Inside the mouth of a lathe centre's head, this part closes the bearing space. It backs a preload spring and carries the shaft seal.

Take the step in the head as zero, plus outward. The step's bearing face starts at 47.4 mm diameter. An M50 x 1 thread runs from 2 to 7.5 mm, and a pressed-in cover lies against the part at 7.5. The spring, 39.2 to 46.6 mm across, pushes outward on the back face with 390 N. The seal is 40 mm outside and 5 wide, and has to sit within the part, facing the bearings. A 30 mm spindle turns through the middle, and the part is fitted over it from the front.

The fitter must tighten it from the front, and customers must be able to remove it and change the seal. Oil and some coolant reach it. 2,000 a year.

Since the back face seats on the step and also backs the spring, it has to be square to the thread. I turn both, and the seal pocket, in one chucking from C45 tube, then blacken the ring against rust.

It is 7.5 mm long, flush with the end of the thread. The pocket is 40 mm across and 5.3 deep, so the 5 mm seal lies wholly inside and cannot touch the spring. A 15° lead-in starts the seal. Outside the pocket's mouth, the back face still reaches from 40.5 to 48.7 mm, enough for both spring and step.

The web left in front is 2.2 mm thick, with a 31 mm bore that clears the spindle by 0.5 a side. Two 3 mm holes go through it on a 36 mm circle. A pin spanner turns the ring by them, and a punch through the same holes drives out a worn seal.

CAD program (OpenSCAD, mm):

```openscad
// Retaining ring.

$fn = 96;

RING_D = 50;
RING_CHAMFER = 0.65;
RING_L = 7.5;
RING_BORE = 31;
SEAL_POCKET_L = 5.3;  // H8 seat to DIN 3760
// two holes for a pin spanner, and for pushing a worn seal out
SPANNER_D = 3;
SPANNER_CIRCLE = 36;
SEAL_D = 40;
LEAD_L = 1;
LEAD_ANGLE = 15;
eps = 0.01;

// Change of diameter along a cone of this angle a side.
function flare(length, angle) = 2 * length * tan(angle);

LEAD = flare(LEAD_L, LEAD_ANGLE);

// Solid of revolution from the half section through corners [diameter, z].
module turned(corners) {
    rotate_extrude()
        polygon([for (c = corners) [c[0] / 2, c[1]]]);
}

difference() {
    turned([
        [RING_D - 2 * RING_CHAMFER, 0],
        [RING_D, RING_CHAMFER],
        [RING_D, RING_L - RING_CHAMFER],
        [RING_D - 2 * RING_CHAMFER, RING_L],
        [RING_BORE, RING_L],
        // seal pocket with its lead-in
        [RING_BORE, SEAL_POCKET_L],
        [SEAL_D, SEAL_POCKET_L],
        [SEAL_D, LEAD_L],
        [SEAL_D + LEAD, 0]
    ]);
    for (a = [0, 180])
        rotate([0, 0, a])
            translate([SPANNER_CIRCLE / 2, 0, -eps])
                cylinder(d = SPANNER_D, h = RING_L + 2 * eps);
}
```
